We need 600 of these a year: one in each shoulder and one in the neck. The part is the driven half of a fork round a joint drive. X is the joint's axis, with zero midway in the fork, and Z points to the next link.

The drive's output face is at X 26.5, with a 30 mm pilot, six M3 threads and three 3 mm dowels on a 21 mm circle. Peak torque is 20 N m. The drive and its plug sweep a radius of 38.5 mm. The fork's other arm, a separate part, meets this one at X -25 with three M3 screws at Y -13, 0 and 13, Z 57.25.

At Z 60 sits a second output face of the same pattern, facing back to the axis. In the arms it twists ±128° and must stop 3° later, against two 5.5 mm screw heads on a 50.5 mm circle, 150° either side of +X; they lie from Z 65 to 68. A dust cover hangs under the part on two M3 screws at X 10, Y ±15.5.

Two outputs at right angles, one 60 mm from the other's axis, ask for an L: an arm beside the drive and a base across it. I mill it in one piece from 7075, so no screwed corner has to carry the 20 N m.

The arm is 6.5 mm thick, with a round eye of 26 mm radius that narrows to 42 mm at the base. A recess 1.8 mm deep takes the screw heads and leaves 3.2 mm under them. The base runs from Z 53 to 61.5, well clear of the 38.5 mm sweep. Both seats have 30 mm pilots 1.5 mm deep and holes for screws and dowels.

For the stop I ream two holes for 4 mm pins at 8.2° either side of +X. A pin then meets a screw head after 131°. At full torque it takes 20 / 0.025 = 800 N, so it sits 6 mm deep. Threads for the second arm and the dust cover complete the base.

The model, in CadQuery:

```python
"""Shoulder yoke."""

import math
import cadquery as cq

SHOULDER_REACH = 60
ARM_TWIST = 128
OVERRUN = 3  # degrees from the end of a range to the stop behind it
PITCH = 0.5
CORE = 2.5
CLEAR = 3.4
HEAD = 5.5
PIN_PRESS = 0.02
LEAD_IN = 0.3
EDGE = 1.5  # chamfer on the arms of the forks
PILOT_DEPTH = 1.5
IDLER_STEP = 1
IDLER_FLOAT = 0.5
STOP_SCREWS = 150  # degrees to each side of the moving link's X; its two pins meet their heads
FAR = 400

# the actuator
length, circle, shoulder = 50, 50.5, 8
bearing = 30
out_circle, dowel = 21, 3
screw = 3
stop_pin = (4, 12)
gland = 13

# the fork
eye, side, corner, hollow = 26, 21, 2, 20
thick, base = 6.5, 7
recess = (32, 1.8)
spacing = 13
cover_screw = (10, 15.5)


def output_seat(place, grip):
    """Pilot, screw holes and dowel holes for an actuator's flange, whose face lies at place."""
    mouth = cq.Workplane(place).workplane(offset=-PILOT_DEPTH)
    pilot = mouth.circle(bearing / 2).extrude(PILOT_DEPTH)
    lead_in = mouth.circle(bearing / 2 + LEAD_IN).extrude(LEAD_IN, taper=45)
    screws = cq.Workplane(place).polarArray(out_circle / 2, 30, 360, 6).circle(CLEAR / 2).extrude(grip)
    dowels = cq.Workplane(place).polarArray(out_circle / 2, 0, 360, 3).circle((dowel + 0.1) / 2).extrude(grip)
    return pilot.union(lead_in).union(screws).union(dowels)


reach = SHOULDER_REACH
half = (length + IDLER_STEP + IDLER_FLOAT - PILOT_DEPTH) / 2  # half the room between the fork's arms
fork_out = half + PILOT_DEPTH
top = reach + PILOT_DEPTH
under = reach - base

# the straight flank between the eye and the hollow corner touches both
hollow_y, hollow_z = side + hollow, top - base - 4
lean = math.atan2(hollow_z, hollow_y) - math.acos((eye + hollow) / math.hypot(hollow_y, hollow_z))
eye_y, eye_z = eye * math.cos(lean), eye * math.sin(lean)
neck_y, neck_z = hollow_y - hollow * math.cos(lean), hollow_z - hollow * math.sin(lean)

body = (
    cq.Workplane("YZ", origin=(-half, 0, 0))
    .moveTo(eye_y, eye_z)
    .lineTo(neck_y, neck_z)
    .tangentArcPoint((side, hollow_z), relative=False)
    .lineTo(side, top - corner)
    .tangentArcPoint((side - corner, top), relative=False)
    .lineTo(corner - side, top)
    .tangentArcPoint((-side, top - corner), relative=False)
    .lineTo(-side, hollow_z)
    .tangentArcPoint((-neck_y, neck_z), relative=False)
    .lineTo(-eye_y, eye_z)
    .threePointArc((0, -eye), (eye_y, eye_z))
    .close()
    .extrude(2 * half + thick)
    .faces(">X")
    .edges()
    .chamfer(EDGE)
)
body = body.cut(
    cq.Workplane("XY", origin=(0, 0, under - FAR)).box(2 * half, FAR, FAR, centered=(True, True, False))
)

# output flange in the arm
body = body.cut(cq.Workplane("YZ", origin=(half + thick, 0, 0)).circle(recess[0] / 2).extrude(-recess[1]))
body = body.cut(
    output_seat(cq.Plane(origin=(fork_out, 0, 0), xDir=(0, 0, 1), normal=(1, 0, 0)), thick - PILOT_DEPTH - recess[1])
)
body = body.cut(cq.Workplane("YZ", origin=(fork_out, 0, 0)).circle((gland - 2) / 2).extrude(thick))

# output flange on the base
body = body.cut(output_seat(cq.Plane(origin=(0, 0, reach), xDir=(1, 0, 0), normal=(0, 0, -1)), base))

# tapped holes for the fork's screws
end = cq.Workplane("YZ", origin=(-half, 0, reach + (PILOT_DEPTH - base) / 2))
depth = screw + 4.5
body = body.cut(end.rarray(spacing, 1, 3, 1).circle(screw / 2).extrude(depth))
body = body.cut(end.rarray(spacing, 1, 3, 1).circle(CORE / 2).extrude(depth + 2 * PITCH))

# cover screws
body = body.cut(
    cq.Workplane("XY", origin=(0, 0, under))
    .pushPoints([(cover_screw[0], k * cover_screw[1]) for k in (1, -1)])
    .circle(3 / 2)
    .extrude(base + PILOT_DEPTH)
)

# stop pins, where they meet the stop screws' heads just past the joint's range
touch = 2 * math.degrees(math.asin((HEAD + stop_pin[0]) / 2 / circle))
angle = math.radians(STOP_SCREWS - ARM_TWIST - OVERRUN - touch)
pins = [(circle / 2 * math.cos(angle), k * circle / 2 * math.sin(angle)) for k in (1, -1)]
pin_depth = stop_pin[1] - (shoulder - 0.5 - PILOT_DEPTH)
# blind, reamed for a press fit
face = cq.Workplane("XY", origin=(0, 0, top))
body = body.cut(face.pushPoints(pins).circle((stop_pin[0] - PIN_PRESS) / 2).extrude(-pin_depth))
body = body.cut(face.pushPoints(pins).circle((stop_pin[0] - 0.2) / 2).extrude(-(pin_depth + 0.6)))

result = body
```
